Please design the hatch under a toy robot's battery. A depot worker must have it off in a minute; a child must never get it off without a tool.

Take the middle of the opening, at the robot's outer underside, as datum. The opening is 106.5 × 78.5 mm with 6 mm corners, in a floor 2.5 mm thick. The frame's underside lies 4.5 mm above the datum and has two blind holes of 2.35 mm, 8 mm deep, 46 mm to each side on the long centre line. The battery pack, 74 × 68 mm, should rest at that same height, 4.5 mm up. With the foam above it, it presses down with about 10 N.

The robot drives 14 mm above the floor, so nothing may stand out below the datum. Indoor use, 10,000 a year.

A flat ABS moulding does it: 106 × 78 mm, 2.5 mm thick, with 0.25 mm of gap. It lies 1 mm above the datum, which leaves it room to sag under the pack. Its edges taper by 2° and lead it into the opening.

Two pan-head tapping screws, 2.9 × 9.5 mm, go up into the frame's holes, so a tool is needed, and two is quick for the depot. Round each screw the plate rises to the frame's underside, which stops it from being drawn in too far. The heads, 2.4 mm high, bear on faces 2.5 mm above the datum, in recesses 1.5 mm deep. They stand 0.9 mm out of the plate, too little for fingers to turn, and end 0.1 mm above the datum.

Four ribs, 1 mm high and 64 long, carry the pack at its height. With 10 N spread between screws 92 mm apart, the plate bends with 10 × 92 / 8 = 115 N mm, or 1.4 MPa over its 78 mm width. But with 2200 MPa for ABS and 102 mm⁴ its middle sags by 5 × 10 × 92³ / (384 × 2200 × 102) = 0.45 mm, and further as it creeps, so a flush plate would hang below the datum. Even if creep halves its stiffness, it sags by 0.9 mm, and the 1 mm under it is enough.

The core forms ribs and raised seats in a straight pull.

The model, in CadQuery:

```python
"""Battery cover. The brief's datum lies at (0, 3.5, 14); x runs along the opening's length, and z up into the robot."""

import math
import cadquery as cq

SIDES = (1, -1)
FINE_DRAFT = 0.6
CLEAR = 3.3
WALL = 2.5
FLOOR_Z = 14
FLOOR_TOP = FLOOR_Z + WALL
CHASSIS_Z = 18.5
BATTERY_Y = 3.5
COVER, COVER_SCREWS = (106, 78), [(side * 46, BATTERY_Y) for side in SIDES]
COVER_BOTTOM = FLOOR_Z + 1  # room for the plate to sag under the pack
COVER_TOP = COVER_BOTTOM + WALL


def tan(angle):
    return math.tan(math.radians(angle))


def rods(z, d, length, draft=0):
    """Round bars at the screws that stand on z and narrow by their draft to diameter d."""
    bars = cq.Workplane("XY", origin=(0, 0, z)).pushPoints(COVER_SCREWS)
    if draft:
        return bars.circle(d / 2 + length * tan(draft)).extrude(length, taper=draft)
    return bars.circle(d / 2).extrude(length)


plate = (
    cq.Workplane("XY", origin=(0, BATTERY_Y, COVER_BOTTOM))
    .placeSketch(cq.Sketch().rect(*COVER).vertices().fillet(6))
    .extrude(WALL, taper=2)
)
ribs = (
    cq.Workplane("XY", origin=(0, BATTERY_Y, COVER_TOP))
    .pushPoints([(x, 0) for x in (-28, -9, 9, 28)])
    .rect(1.4, 64)
    .extrude(CHASSIS_Z - COVER_TOP, taper=FINE_DRAFT)
)
cover = (
    plate
    .union(rods(CHASSIS_Z - 3, 11, 3, 5))
    .union(ribs)
    .cut(rods(FLOOR_TOP - 4, 6.6, 4, 5))
    .cut(rods(FLOOR_Z, CLEAR, 6))
)

result = cover
```
